Job: the −x shoulder strap of a 1/32 ejection seat model, from the parachute pack down to the cushion. 400 a year.

Datum: foot of the seat back, on the centre plane; heights run up the back, depths forward.
- Back pad: depth 1 mm, heights 1.9 to 9.
- From there the strap's bed rises straight to the pack's flat, depth 3.4 mm from height 20. The pack's leg spans 3.1 to 6.6 mm from the centre plane.
- Between heights 10 and 14 it is also glued to an inner strap, 1 to 3 mm from the centre plane.
- Its lower end comes forward to depth 2.6 mm at height 0.2, and a lug made for 1.8 mm webbing is glued there.
- An adjuster plate sits on it at height 6, 2.65 mm out. A narrow riser lies on it from 9.4 upward.

Show a two-slot slide buckle between adjuster and riser, and a small side loop facing outward near height 13. At most 0.2 mm thick; brush load 0.05 N.

This strap follows four faces and carries three fittings, so I cut it from 0.15 mm brass foil by laser, then anneal it and bend it with 1 mm inside radii. It is 1.8 mm wide to suit the lug, and about 25 mm long.

The centre line draws in to 2.2 mm from the centre plane at the waist, to cover most of the inner strap just above. It then swings out to 4.8 mm, the middle of the pack's leg. These curves are cut in the flat, so the bends stay simple.

The slide buckle and side loop are cut in one with the strap, which saves two tiny glued parts. The buckle is a 2.4 mm wide frame at height 8, with two slots engraved 0.04 mm deep. The side loop has a real slot, 0.8 x 0.3 mm, because it lies beyond the strap's edge and can be seen through. Its bars are at least 0.3 mm wide.

The part in FreeCAD (millimetres):

```python
"""Near shoulder strap."""

import FreeCAD as App
import Part
from FreeCAD import Vector
from math import atan2, degrees, tan

FOIL = 0.15  # of the harness; cut by laser, not etched
PAD_FACE = 1
PACK_FACE = 3.4
WAIST_Y = 9
PACK_Y = 20
BEND_R = 1
ETCH_W, ETCH_DEPTH = 0.3, 0.04  # relief engraved by laser, not half etched
REACH = 15  # past the edge of any strap
STRAP_W = 1.8
SLOT_W = 0.3
BAR = 0.25
SLOT_PLAY = 0.1
SHOULDER_DRAPE = [(0.2, 2.6), (1.9, PAD_FACE), (WAIST_Y, PAD_FACE), (PACK_Y, PACK_FACE), (28, PACK_FACE)]
NEAR_SHOULDER_RUN = [(-3.6, -0.5), (-3.5, 1.8), (-2.2, 8.2), (-2.4, 13.8), (-4.7, 20.4), (-4.8, 23.9)]
SIDE_LOOP_W, SIDE_LOOP_L, SIDE_LOOP_SLOT = 2.6, 1.1, 0.8
NEAR_SLIDE = (-2.25, 8, -5)
NEAR_SIDE_LOOP = (-3.6, 13.4, 172)


def band(line, width, radius):
    """The outline of a band with square ends along a centre line with rounded corners."""
    points = [Vector(x, y, 0) for x, y in line]
    start = (points[1] - points[0]).normalize()
    here = points[0] + Vector(-start.y, start.x, 0) * (width / 2)
    edges = []
    # up the left side, across the end, and back down the other side
    for way in (points, points[::-1]):
        legs = [(b - a).normalize() for a, b in zip(way, way[1:])]
        sides = [Vector(-leg.y, leg.x, 0) * (width / 2) for leg in legs]
        for i, corner in enumerate(way[1:-1]):
            angle = legs[i].getAngle(legs[i + 1])
            setback = radius * tan(angle / 2)
            a = corner - legs[i] * setback + sides[i]
            b = corner + legs[i + 1] * setback + sides[i + 1]
            bulge = (legs[i] - legs[i + 1]).normalize() * ((b - a).Length / 2 * tan(angle / 4))
            edges.append(Part.LineSegment(here, a).toShape())
            edges.append(Part.Arc(a, (a + b) * 0.5 + bulge, b).toShape())
            here = b
        a, b = way[-1] + sides[-1], way[-1] - sides[-1]
        edges.append(Part.LineSegment(here, a).toShape())
        edges.append(Part.LineSegment(a, b).toShape())
        here = b
    return Part.Face(Part.Wire(edges))


def webbing(run, width):
    """The outline of a strap along its centre line."""
    return band(run, width, 3 * width)


def draped(outline, drape, radius=BEND_R):
    """Foil bent along a drape and trimmed to an outline."""
    midline = [(y, z + FOIL / 2) for y, z in drape]
    foil = band(midline, FOIL, radius + FOIL / 2).extrude(Vector(0, 0, 2 * REACH))
    # stand the profile up in the YZ plane
    foil.Placement = App.Placement(Vector(-REACH, 0, 0), App.Rotation(Vector(1, 1, 1), 120))
    return foil.common(outline.extrude(Vector(0, 0, REACH)))


def lying_on(drape, x, y, turn=0):
    """The place of a fitting on a draped strap."""
    (y0, z0), (y1, z1) = next(leg for leg in zip(drape, drape[1:]) if leg[0][0] <= y < leg[1][0])
    z = z0 + (z1 - z0) * (y - y0) / (y1 - y0)
    slope = degrees(atan2(z1 - z0, y1 - y0))
    return App.Placement(
        Vector(x, y, z + FOIL / 2), App.Rotation(Vector(1, 0, 0), slope)
    ) * App.Placement(Vector(0, 0, FOIL / 2), App.Rotation(Vector(0, 0, 1), turn))


def plate(width, length):
    """A piece of foil with rounded corners, its top at z = 0."""
    box = Part.makeBox(width, length, FOIL, Vector(-width / 2, -length / 2, -FOIL))
    corners = [e for e in box.Edges if abs(e.tangentAt(e.FirstParameter).z) > 0.5]
    return box.makeFillet(BAR, corners)


def slot(x, y, length, width, depth):
    """A slot with round ends, down from z = 0."""
    r = width / 2
    s = length / 2 - r
    edges = [
        Part.LineSegment(Vector(x - s, y - r, 0), Vector(x + s, y - r, 0)),
        Part.Arc(Vector(x + s, y - r, 0), Vector(x + s + r, y, 0), Vector(x + s, y + r, 0)),
        Part.LineSegment(Vector(x + s, y + r, 0), Vector(x - s, y + r, 0)),
        Part.Arc(Vector(x - s, y + r, 0), Vector(x - s - r, y, 0), Vector(x - s, y - r, 0)),
    ]
    return Part.Face(Part.Wire([e.toShape() for e in edges])).extrude(Vector(0, 0, -depth))


def buckle(width, slots, strap, place):
    """A frame for a strap of that width, with its slots in relief, in one with the strap."""
    frame = plate(width + SLOT_PLAY + 2 * BAR, slots * (ETCH_W + BAR) + BAR)
    frame.Placement = place
    part = strap.fuse(frame).removeSplitter()
    for i in range(slots):
        y = (i - (slots - 1) / 2) * (ETCH_W + BAR)
        relief = slot(0, y, width + SLOT_PLAY, ETCH_W, ETCH_DEPTH)
        relief.Placement = place
        part = part.cut(relief)
    return part


run = NEAR_SHOULDER_RUN
slide = NEAR_SLIDE
side_loop = NEAR_SIDE_LOOP

part = buckle(STRAP_W, 2, draped(webbing(run, STRAP_W), SHOULDER_DRAPE), lying_on(SHOULDER_DRAPE, *slide))

loop = plate(SIDE_LOOP_W, SIDE_LOOP_L).cut(
    slot(SIDE_LOOP_W / 2 - SLOT_W - SIDE_LOOP_SLOT / 2, 0, SIDE_LOOP_SLOT, SLOT_W, FOIL)
)
loop.Placement = lying_on(SHOULDER_DRAPE, *side_loop)

result = part.fuse(loop).removeSplitter()
Part.show(result)
```
